A hatch over a drone's electronics bay is held at its front end by one M4 button-head screw, 10 mm long, and this part receives it. The screw stands on the centreline, square to the hatch, 8 mm behind the rear face of a cross frame of 6 mm plywood. The frame's edge is cut square, so at that face its rim runs from 1.3 to 23 mm below the hatch. The hatch is 1.5 mm thick; its inner face climbs aft at 12° and falls from the centreline by 2° to each side, a little more further out, and it should rest on the part. Suction in flight pulls on the screw with about 25 N, and crews open the hatch often. 60 are needed a year.

The screw is undone often, so the thread has to be metal. A small block takes a heat-set M4 insert, 8 mm long, and stays closed below it. Its hole is 5.6 mm wide, as the usual insert asks: a hole of 5 mm would be 0.6 mm too narrow, and the insert would push up PA12 where the hatch should rest. The top must follow a face that slopes two ways. Printing in PA12 gives that without a fixture, where a sawn block would need angled cuts.

The block is 16 mm long and 20 mm wide. It is 14 mm high at the frame and about 17 mm at its rear end, as the hatch climbs. Its top falls 3.5° to each side, more than the hatch's 2°, so that the hatch touches along the middle and does not rock on the edges. The front face is glued to the frame, all but its top 1.3 mm, which stands above the frame's edge: 20 x 12.7 mm is 254 mm², so 25 N is only 0.1 MPa in shear. The screw's line passes 10 mm behind the middle of that area, and these 250 N mm pull on its lower edge with about 0.5 MPa, which epoxy and plywood still bear. The face ends well above the rim's lower edge.

The model, in build123d:

```python
"""Avionics lug, drawn where it stands in the drone: x aft, z up, the centreline at y = 0 and the frame's rear face at x = -262."""

from bisect import bisect
from functools import cache
from math import cos, radians, sin, sqrt, tan
from build123d import *

SIDES = (-1, 1)  # front, rear
BOND = 0.06  # gap under the hatch, which the screw closes
DRAFT = 2  # degrees that the hatch falls to each side
THICK_PLY = 6
FUSELAGE = ((-642, 0, 254, 254, 2), (-635, 20, 236, 273, 2), (-616, 42, 218, 296, 2.1), (-575, 68, 200, 326, 2.3),
            (-500, 96, 189, 362, 2.6), (-400, 116, 188, 399, 2.9), (-280, 129, 193, 434, 3.2), (-160, 135, 200, 455, 3.6),
            (-20, 137, 204, 463, 4), (120, 135, 209, 459, 4.2), (260, 123, 227, 449, 4.2), (340, 109, 255, 437, 4.2), (402, 95, 278, 427, 4.2))
FUSELAGE_WALL = 1.5
NOSE_FRAME_X = -493
BATTERY_FRAME_X = -265
WING_FRAME_X = -37
LUG_L, LUG_W, LUG_H = 16, 20, 14
LUG_X = tuple(x + way * (THICK_PLY + LUG_L) / 2 for x, way in ((NOSE_FRAME_X, -1), (BATTERY_FRAME_X, -1), (BATTERY_FRAME_X, 1), (WING_FRAME_X, -1)))
MAX_Z = (Align.CENTER, Align.CENTER, Align.MAX)


def frame(origin, z_dir=(0, 0, 1), x_dir=None):
    return Plane(origin=origin, x_dir=x_dir, z_dir=z_dir).location


def blend(rows, x):
    """The other columns of rows at x, on a curve through them that never overshoots."""
    xs = [r[0] for r in rows]
    k = min(max(bisect(xs, x) - 1, 0), len(rows) - 2)
    h = xs[k + 1] - xs[k]
    t = (x - xs[k]) / h

    def rate(j, i):
        p, q = [(rows[m + 1][i] - rows[m][i]) / (xs[m + 1] - xs[m]) for m in (max(j - 1, 0), min(j, len(rows) - 2))]
        return 2 * p * q / (p + q) if p * q > 0 else 0

    return [(1 + 2 * t) * (1 - t) ** 2 * rows[k][i] + t * (1 - t) ** 2 * h * rate(k, i) + t * t * (3 - 2 * t) * rows[k + 1][i]
            + t * t * (t - 1) * h * rate(k + 1, i) for i in range(1, len(rows[0]))]


def hull_point(rows, x, turn, depth=0):
    """A point of a hull's right side at x, turn degrees above its widest line, depth under the skin."""
    if depth:
        source = x
        for _ in range(5):
            inward = -hull_normal(rows, source, turn)
            source = max(x - depth * inward.X, rows[0][0] + 0.01)
        point = hull_point(rows, source, turn) + inward * depth
        return Vector(x, point.Y, point.Z)
    width, belly, top, full = blend([(sqrt(r[0] - rows[0][0]), *r[1:]) for r in rows], sqrt(x - rows[0][0]))
    c, s = cos(radians(turn)), sin(radians(turn))
    r = (abs(c) ** full + abs(s) ** full) ** (-1 / full)
    return Vector(x, width * r * c, (belly + top) / 2 + ((top - belly) / 2 - tan(radians(DRAFT)) * width * r * c) * r * s)


def hull_normal(rows, x, turn):
    point = hull_point(rows, x, turn)
    return (hull_point(rows, x, turn + 0.01) - point).cross(hull_point(rows, x + 0.01, turn) - point).normalized()


@cache
def hull_sections(rows, depth):
    """Three sections between each two rows; each runs a little past the centreline."""
    nose = rows[0][0]
    roots = [sqrt(r[0] - nose) for r in rows]
    xs = [nose + (a + (b - a) * k / 3) ** 2 for a, b in zip(roots, roots[1:]) for k in (1, 2, 3)]
    xs = [nose + depth + 0.3] + [x for x in xs if x > nose + depth + 0.6]
    return [[hull_point(rows, x, 7.5 * k, depth) for k in range(-14, 15)] for x in xs]


def hull_rim(rows, depth, x):
    """y and z of the right half of a hull's section at x, from belly to top."""
    sections = hull_sections(rows, depth)
    k = bisect([s[0].X for s in sections], x) - 1
    t = (x - sections[k][0].X) / (sections[k + 1][0].X - sections[k][0].X)
    points = [a + (b - a) * t for a, b in zip(sections[k], sections[k + 1])][2:-2]
    return [(p.Y if 0 < i < len(points) - 1 else 0, p.Z) for i, p in enumerate(points)]


def hatch_screw(x):
    slope = hull_point(FUSELAGE, x + 1, 90) - hull_point(FUSELAGE, x - 1, 90)
    return frame(hull_point(FUSELAGE, x, 90), (-slope.Z, 0, slope.X), slope)


x = LUG_X[2]

ends = [(x + way * LUG_L / 2, hull_rim(FUSELAGE, FUSELAGE_WALL + BOND, x + way * LUG_L / 2)[-1][1]) for way in SIDES]
fall, floor = LUG_W / 2 * tan(radians(DRAFT + 1.5)), min(z for _, z in ends) - LUG_H
with BuildPart() as lug:
    for at, top in ends:
        with BuildSketch(Plane.YZ.offset(at)):
            Polygon((-LUG_W / 2, floor), (LUG_W / 2, floor), (LUG_W / 2, top - fall), (0, top), (-LUG_W / 2, top - fall), align=None)
    loft(ruled=True)
    with Locations(hatch_screw(x)):
        Cylinder(2.8, 12, align=MAX_Z, mode=Mode.SUBTRACT)  # 5.6 wide, for a heat-set M4 insert

result = lug.part
```
